This bar is the spring of one road wheel on a tracked vehicle. It lies across the hull, held at the keel and twisted by the wheel's arm.

Distances from the vehicle's middle plane:
- A fixed sleeve grips it from 0 to 55 mm. The opposite wheel's bar fills the sleeve's other half, up to 0.
- The arm's hollow shaft grips it from 1,031 to 1,084 mm, and a screwed cap closes the arm at 1,086 mm. Inboard of that the shaft's bore is 50 mm. Both grips can be shaped to suit.
- The bar must go in and out from outside, through the arm.

Spring:
- The wheel stands 288 mm from the bar's axis and carries 9 kN at rest, with 15° of twist.
- The arm rises another 20° to its stop, and falls 15° to no load.
- Ride height must be adjustable in steps of 1° or less.

280 are needed a year, half of them for each side of the vehicle. A broken bar leaves its wheel without a spring.

9 kN at 288 mm is 2.6 kN m at 15°. On the stop, at 35°, it grows to about 6 kN m. With 1,086 mm of length that asks for a 33 mm shank, whose shear stress is then 16 × 6 kN m/(π × 33³) = 850 MPa. Only a hardened, preset and ground bar can bear that, so I choose 42CrMo4. Its life is to be tested.

Presetting suits a bar to one way of winding, and the vehicle's two sides wind theirs opposite ways. On the wrong side a bar would sag and crack early, and nothing in its shape tells a left one from a right one. So I have its outer end face stamped L or R before hardening, and the bar is then preset to suit its letter.

Forging gathers the thick ends instead of turning away the whole shank. Arcs of 90 mm radius lead from shank to heads, as a sharp step would start cracks. The end faces keep the dies' draft of 5°.

Both heads are 55 mm long with hobbed module 1 splines. The inner has 42 teeth and is 44 mm across; the outer has 46 and 48 mm. The smaller end passes through the arm's spline, so the bar goes in from outside. One tooth on at one end and one back at the other turns the arm by 0.75°.

The bar's outer end lies flush with the arm. Left plain, it would give a puller no hold, and the bar would go in but not come out again. So that end has an M12 thread, 25 mm deep on the bar's axis and tapped before hardening. Its core hole ends 34 mm deep, inside the 55 mm head, and leaves the shank whole.

The part in CadQuery (millimetres):

```python
"""Torsion bar. z runs outward from its inner end, which lies 0.2 mm from the vehicle's middle plane."""

import math
import cadquery as cq

ANCHOR_SPLINE, ARM_SPLINE = (1, 42), (1, 46)  # module, teeth; a tooth on at one end of a bar and a tooth back at the other trims the arm by 0.75 degrees
ANCHOR_END_D = 44
ARM_END_D = 48
BAR_BLEND = 90
RUN_OUT = 8
BAR_D = 33
BAR_L = 1085.6
BAR_HEAD = 55
PULLER_D, PULLER_L, PULLER_CORE = 12, 25, (10.2, 31)  # M12 thread for a puller; its core hole's diameter and depth


def toothed(sketch, module, teeth, thin, above=1.25, below=1.25):
    """Involute outline, 20 degrees, with a tooth on +x; it reaches so many modules above and below the pitch circle."""
    pitch = module * teeth / 2
    base, tip, root = pitch * math.cos(math.radians(20)), pitch + above * module, pitch - below * module
    low = max(base, pitch - module, root + 0.05 * module)

    def involute(r):
        angle = math.acos(min(base / r, 1))
        return math.tan(angle) - angle

    def at(r, s, k):
        half = (math.pi / 2 - thin / module) / teeth + involute(pitch) - involute(r)
        angle = 2 * math.pi * k / teeth + s * half
        return r * math.cos(angle), r * math.sin(angle)

    sketch = sketch.moveTo(*at(root, 1, -1))
    for k in range(teeth):
        sketch = (
            sketch.lineTo(*at(root, -1, k))
            .lineTo(*at(low, -1, k))
            .threePointArc(at(pitch, -1, k), at(tip, -1, k))
            .lineTo(*at(tip, 1, k))
            .threePointArc(at(pitch, 1, k), at(low, 1, k))
            .lineTo(*at(root, 1, k))
        )
    return sketch.close()


def hobbed(bar, module, teeth, z0, z1, thin=0.05):
    blank = cq.Workplane("XY", origin=(0, 0, z0)).circle(module * (teeth / 2 + 3))
    return bar.cut(toothed(blank, module, teeth, thin).extrude(z1 - z0))


def bar_neck(end_d):
    """How far from that end of a torsion bar its plain shank begins."""
    return BAR_HEAD + math.sqrt(BAR_BLEND ** 2 - (BAR_BLEND - (end_d - BAR_D) / 2) ** 2)


def blend_middle(end_d):
    """The middle of the blend between head and shank: its radius and its distance from that end."""
    half = math.acos(1 - (end_d - BAR_D) / 2 / BAR_BLEND) / 2
    return BAR_D / 2 + BAR_BLEND * (1 - math.cos(half)), bar_neck(end_d) - BAR_BLEND * math.sin(half)


def bar_forging():
    """A torsion bar before its splines are cut."""
    inner, outer, r = (ANCHOR_END_D / 2, BAR_HEAD), (ARM_END_D / 2, BAR_L - BAR_HEAD), BAR_D / 2
    inner_middle = blend_middle(ANCHOR_END_D)
    x, z = blend_middle(ARM_END_D)
    outer_middle = (x, BAR_L - z)
    forging = (
        cq.Workplane("XZ")
        .moveTo(0, 0)
        .lineTo(inner[0], 0)
        .lineTo(*inner)
        .threePointArc(inner_middle, (r, bar_neck(ANCHOR_END_D)))
        .lineTo(r, BAR_L - bar_neck(ARM_END_D))  # 850 MPa of shear on the bump stop
        .threePointArc(outer_middle, outer)
        .lineTo(outer[0], BAR_L)
        .lineTo(0, BAR_L)
        .close()
        .revolve(360, (0, 0, 0), (0, 1, 0))
    )
    # the ends keep the dies' draft
    side, fall = ARM_END_D, ARM_END_D * math.tan(math.radians(5))
    dies = (
        cq.Workplane("YZ")
        .polyline([(-side, fall), (0, 0), (side, fall), (side, BAR_L - fall), (0, BAR_L), (-side, BAR_L - fall)])
        .close()
        .extrude(ARM_END_D, both=True)
    )
    return forging.intersect(dies)


torsion_bar = bar_forging()  # its outer end is stamped L or R before hardening, and it is preset to suit
torsion_bar = hobbed(torsion_bar, *ANCHOR_SPLINE, 0, BAR_HEAD + RUN_OUT)
torsion_bar = hobbed(torsion_bar, *ARM_SPLINE, BAR_L - BAR_HEAD - RUN_OUT, BAR_L)

# the puller's thread, its core hole and the drill's point
r, core, deep = PULLER_D / 2, PULLER_CORE[0] / 2, BAR_L - PULLER_CORE[1]
puller_hole = (
    cq.Workplane("XZ")
    .polyline([(0, BAR_L + 1), (r, BAR_L + 1), (r, BAR_L - PULLER_L), (core, BAR_L - PULLER_L), (core, deep), (0, deep - 0.6 * core)])
    .close()
    .revolve(360, (0, 0, 0), (0, 1, 0))
)

result = torsion_bar.cut(puller_hole)
```
